Each wheel motor of a beach rover hangs under a 30 mm wide slotted rail, its axis across the rail and 45 mm below it. This part carries the motor from above, and a separate cap closes round it from below with two M3 screws, 26 mm either side of the axis. The motor is 36 mm in diameter. Its 37 mm gearbox is 26.5 mm long and ends 39 mm outward of the rail's centreline. M5 nuts sit in the rail's 8.2 mm slot. Two loose keys, each with a 12 x 10 x 1.4 mm base, must sit 42 mm either side of the axis to align the part with the slot. The tyre begins 31.5 mm outward, and a tray 15 mm inward. The stalled wheel gives 2.6 N m. The wheel's middle is 62 mm outward and bears about 20 N of the loaded rover's weight. Sun and sand; 80 a year.

Clamping the motor's body leaves most of its gearbox bare and needs no face plate. To hold 2.6 N m at a friction of 0.2, the cap's screws must pull 2.6 / (2 x 0.2 x 0.018) = 360 N together, 180 N each. They go into heat-set inserts.

I print the mount in ASA on its flange, so that saddle, screw well and insert holes open upward. The saddle is lengthened to 33 mm along the axis, and its outer 7 mm is bored for the gearbox, which bears up against it.

Two M5 screws, 20 mm apart, stand in a well above the motor, with 5 mm of plastic under their heads. The motor must therefore come out first. A flange 110 mm long spreads the wheel's torque, so a screw sees about 2,600 / 65 = 40 N from it. The wheel's 20 N tips the part about the flange's outer edge, 14 mm outward, and adds 20 x (62 - 14) / (2 x 14) = 34 N. That makes 74 N, which is little for an M5 screw. Shallow pockets in its top take the keys.

The part in CadQuery (millimetres):

```python
"""Motor mount. The motor's can is clamped in the saddle and covers the screws; the gearbox bears up into the boss's outer end.

The origin is on the motor's axis, under the rail's centreline: x points outward, y along the rail, z up to the rail's underside at DROP.
RAIL_Z and AXLE_Z are heights above the ground.
"""

import math

import cadquery as cq

RAIL_Z = 110
M5 = 5.5
INSERT_D = 4
INSERT_HOLE = 6.5
LEAD_IN = 0.4
AXLE_Z = 65
GEARBOX_D = 37
GEARBOX_L = 26.5
CAN_D = 36
DROP = RAIL_Z - AXLE_Z
MOUNT_W, MOUNT_L, MOUNT_FLANGE, MOUNT_FOOT, MOUNT_BOSS = 22, 110, 4, 62, 44
MOUNT_IN, MOUNT_STEP, MOUNT_OUT, MOUNT_BLEND = -14, 14, 19, 3
GEARBOX_FACE = 39  # outward from the rail's middle
MOUNT_SCREW_Y, MOUNT_FLOOR, WELL_SIZE, WELL_R = 10, 5, (16, 33), 5  # the screws stand in a well above the motor
KEY_SIZE = (12, 10)
KEY_Y = 42
KEY_T = 1.4
KEY_PLAY = 0.2
POCKET_W, POCKET_LINE = 17, ((19, 11), (28, 11), (32, 23), (35, 28))  # in each wing, under the rail
CLAMP_GAP = 0.6
CAP_SCREW_Y = 26
SIDES = (1, -1)


def bore(at, d, depth, lead_in=LEAD_IN):
    """A hole's cutter, upward from a point, with a lead-in at its mouth."""
    lead = cq.Solid.makeCone(d / 2 + lead_in, d / 2, lead_in, cq.Vector(*at), cq.Vector(0, 0, 1))
    return cq.Workplane("XY", origin=at).circle(d / 2).extrude(depth).union(cq.Workplane(obj=lead))


low, under, foot, end = CLAMP_GAP / 2, DROP - MOUNT_FLANGE, MOUNT_FOOT / 2, MOUNT_L / 2

boss = (
    cq.Workplane("XZ")
    .polyline([(MOUNT_IN, low), (MOUNT_OUT, low), (MOUNT_OUT, DROP - 6), (MOUNT_OUT - 6, DROP), (MOUNT_IN, DROP)])
    .close()
    .extrude(MOUNT_BOSS / 2, both=True)
    .edges("|Z")
    .edges(">X")
    .fillet(MOUNT_BLEND)
)

# the wings' undersides are arcs that leave the foot straight up
run, rise = end - foot, under - low
arc_r = (run**2 + rise**2) / (2 * run)
half = math.atan2(run, rise)
mid_y, mid_z = foot + arc_r * (1 - math.cos(half)), low + arc_r * math.sin(half)
wings = (
    cq.Workplane("YZ")
    .moveTo(-foot, low)
    .lineTo(foot, low)
    .threePointArc((mid_y, mid_z), (end, under))
    .lineTo(end, DROP)
    .lineTo(-end, DROP)
    .lineTo(-end, under)
    .threePointArc((-mid_y, mid_z), (-foot, low))
    .close()
    .extrude(MOUNT_W / 2, both=True)
)
step = cq.Workplane("XY", origin=(0, 0, under)).box(MOUNT_STEP, MOUNT_L, MOUNT_FLANGE, centered=(False, True, False))

motor = cq.Workplane("YZ", origin=(GEARBOX_FACE, 0, 0))
well = cq.Workplane("XY").rect(*WELL_SIZE).extrude(DROP - MOUNT_FLOOR).edges("|Z").fillet(WELL_R)
screws = cq.Workplane("XY").pushPoints([(0, s * MOUNT_SCREW_Y) for s in SIDES]).circle(M5 / 2).extrude(DROP)
keys = (
    cq.Workplane("XY", origin=(0, 0, DROP))
    .pushPoints([(0, s * KEY_Y) for s in SIDES])
    .rect(*(side + KEY_PLAY for side in KEY_SIZE))
    .extrude(-(KEY_T + 0.1))
)

mount = (
    boss.union(wings)
    .union(step)
    .cut(motor.circle(GEARBOX_D / 2).extrude(-(GEARBOX_L + 0.5)))
    .cut(motor.circle(CAN_D / 2).extrude(-(GEARBOX_FACE - MOUNT_IN)))
    .cut(well)
    .cut(screws)
    .cut(keys)
)
for s in SIDES:
    mount = mount.cut(bore((0, s * CAP_SCREW_Y, low), INSERT_D, INSERT_HOLE + 1))
    pocket = [(POCKET_LINE[0][0], DROP), *POCKET_LINE, (POCKET_LINE[-1][0], DROP)]
    mount = mount.cut(
        cq.Workplane("YZ").polyline([(s * y, z) for y, z in pocket]).close().extrude(POCKET_W / 2, both=True)
    )

result = mount
```
